Please design the driven gear on the rear axle of a small battery car. It turns the axle at a third of the motor's speed.

The pinion has 16 teeth, module 0.5, 20° pressure angle, profile shift +0.2, tip diameter 9.3 and root diameter 6.6. The nominal centre distance is 16.25 mm, but wood and sheet metal set it, so the pair must run anywhere from 15.9 to 16.5.

The axle is a plain rod, 1.99 to 2.02 mm, without flat or knurl. Along it, measured from the car's middle, the pinion covers 13.5 to 19.5 and a bracket's face stands at 17.4. The axle floats ±0.5. The teeth pass through a deck slot from 13.25 to 17.75; beside the slot, the deck is 4.3 above the axle.

Stall torque at the axle is 10.5 mN m before tooth losses. The car is used indoors, and the teeth run dry. Yearly need: 100,000.

A third of the speed from 16 teeth means 48. The gear takes a shift of -0.2 to match the pinion. Its teeth are long, with an addendum of 1.4 modules, which gives a tip diameter of 25.2. At 15.9 centres the tips just reach the pinion's root, and at 16.5 the teeth still overlap by 0.75 mm.

I mould it in acetal, which slides well without grease. Teeth and bore pin sit in the same mould half, so that they run true to each other.

The toothed disc is 2 mm thick, from 14.5 to 16.5, which leaves 0.4 to the bracket at full float. A hub of 5 diameter extends inward, well under the deck, with a 0.6 fillet at the disc; hub and disc together are 5 long. The rod is plain, so grip alone drives: the bore is 1.94 over the last 2.4 mm, behind a 2.05 guide that starts the gear straight. Its hold at stall is to be tested with the loosest fits.

CAD program (build123d, mm):

```python
"""Spur gear. The axle enters at the hub's end, z = 0."""

import math
from build123d import *

LEAD_IN = 0.3
BASE = (Align.CENTER, Align.CENTER, Align.MIN)
AXLE_D = 2
GUIDE_BORE = 2.05  # a hub slides on along its guide and grips only beyond it, so that a hand can press it
GEAR_FIT = (1.94, 2.4)
MODULE, PRESSURE_ANGLE = 0.5, 20
GEAR_TEETH = 48
SHIFT = 0.2  # added on the pinion, taken off the gear
GEAR_DEPTHS = (1.4, 1.45)
TOOTH_THINNING = 0.04
GEAR_W = 2
GEAR_HUB_D, GEAR_HUB_L, GEAR_HUB_FILLET = 5, 5, 0.6


def polar(radius, degrees):
    return radius * math.cos(math.radians(degrees)), radius * math.sin(math.radians(degrees))


def press_bore(length, bore, grip, lip=0):
    """A hub's bore up from z = 0: lead-in, guide, grip and, where the shaft ends inside, a lip that stops it."""
    r, guide, end = bore / 2, GUIDE_BORE / 2, length - lip
    mouth = [(guide, LEAD_IN), (guide, end - grip - LEAD_IN), (r, end - grip)] if grip < end else [(r, LEAD_IN)]
    shaft_end = AXLE_D / 2 - LEAD_IN
    seat = [(r, end - r + shaft_end), (shaft_end, end), (shaft_end, length)] if lip else [(r, length)]
    with BuildPart(mode=Mode.PRIVATE) as room:
        with BuildSketch(Plane.XZ):
            Polygon((0, 0), (mouth[0][0] + LEAD_IN, 0), *mouth, *seat, (0, length), align=None)
        revolve(axis=Axis.Z)
    return room.part


def gear_outline(teeth, shift, addendum, dedendum):
    """Involute teeth, the first one on +x."""
    pressure = math.radians(PRESSURE_ANGLE)
    pitch = MODULE * teeth / 2
    base, tip, root = pitch * math.cos(pressure), pitch + MODULE * (addendum + shift), pitch - MODULE * (dedendum - shift)
    thickness = MODULE * (math.pi / 2 + 2 * shift * math.tan(pressure)) - TOOTH_THINNING

    def half_angle(radius):
        roll = math.acos(min(base / radius, 1))
        return math.degrees(thickness / 2 / pitch + math.tan(pressure) - pressure - math.tan(roll) + roll)

    start = max(root, base)
    flank = (start, (start + tip) / 2, tip)
    with BuildSketch(mode=Mode.PRIVATE) as outline:
        with BuildLine():
            for tooth in range(teeth):
                middle = tooth * 360 / teeth
                for side in (-1, 1):
                    ThreePointArc(*[polar(r, middle + side * half_angle(r)) for r in flank])
                    if start > root:
                        Line(*[polar(r, middle + side * half_angle(r)) for r in (root, start)])
                CenterArc((0, 0), tip, middle - half_angle(tip), 2 * half_angle(tip))
                CenterArc((0, 0), root, middle + half_angle(root), 360 / teeth - 2 * half_angle(root))
        make_face()
    return outline.sketch


def gear_bore():
    return press_bore(GEAR_HUB_L, *GEAR_FIT)


with BuildPart() as gear:
    extrude(Pos(0, 0, GEAR_HUB_L) * gear_outline(GEAR_TEETH, -SHIFT, *GEAR_DEPTHS), GEAR_W, dir=(0, 0, -1))
    Cylinder(GEAR_HUB_D / 2, GEAR_HUB_L, align=BASE)
    fillet(gear.faces().filter_by(Plane.XY).sort_by(Axis.Z)[1].inner_wires()[0].edges(), GEAR_HUB_FILLET)
    add(gear_bore(), mode=Mode.SUBTRACT)

result = gear.part
```
